A delivery robot shows its state with a glowing line low on each side. This part covers the LEDs and spreads their light. Take the light's centre on the steel skirt as datum.

- The skirt is flat there. An LED strip, 400 × 8 mm and 2.5 mm high, is stuck on it, centred, with LEDs every 25 mm. Its lead leaves through a 9 mm hole in the skirt behind it, 50 mm from the centre toward the robot's rear.
- A rubber bumper ends 8 mm below the centre. The body shell begins 7 mm above it, in a notch 422 mm long.
- The outer face must be flush with the body, 8 mm out from the skirt.
- Light should look even, not like a row of dots.
- It gets knocked by shoes and trolleys, and wiped with mild cleaner.
- Quantity: 600 a year, with no money for a mould.

An 8 mm opal acrylic sheet has the required depth already, so the bar is routed from it and its outer face needs no machining. Opal material scatters the light through its thickness, which clear material would not.

The bar is 416 × 13 mm with round ends. That leaves 3 mm at each end, 0.5 mm under the shell and 1.5 mm over the bumper. A pocket in the back, 412 × 9.6 mm and 4 mm deep, takes the LED strip with 0.8 mm on each side and 1.5 mm above the LEDs. The remaining 4 mm face takes the knocks. The LEDs lie only 5.5 mm behind the outer face. At a pitch of 25 mm, the face gets midway between two of them 2 × (5.5² / (5.5² + 12.5²))² = 5% of the direct light that it gets over one, and shows a row of dots. The strip's designer is therefore asked for a strip of the same size and power with LEDs at most 5 mm apart, which the pocket takes as it is. With x the distance along the bar to each LED, (5.5² / (5.5² + x²))² then adds up to 1.70 midway and 1.75 over an LED, so the direct light midway is 97% of that over one. An even glow is still to be tested with that strip.

The pocket's ends are round too, so a cutter finishes them without handwork. The price of the low height is a narrow rim: 1.7 mm along each side to bond to the skirt.

The part in build123d (millimetres):

```python
"""Side diffuser. Opal bar over a side light; its back is z = 0."""

from build123d import *

STRIP_LENGTH = 416
STRIP_HEIGHT = 13
SKIRT_INSET = 8
CUT = Mode.SUBTRACT
SIDE_POCKET = (STRIP_LENGTH - 4, STRIP_HEIGHT - 3.4, 4)

with BuildPart() as diffuser:
    with BuildSketch():
        SlotOverall(STRIP_LENGTH, STRIP_HEIGHT)
    extrude(amount=SKIRT_INSET)
    with BuildSketch():
        SlotOverall(*SIDE_POCKET[:2])
    extrude(amount=SIDE_POCKET[2], mode=CUT)

result = diffuser.part
```
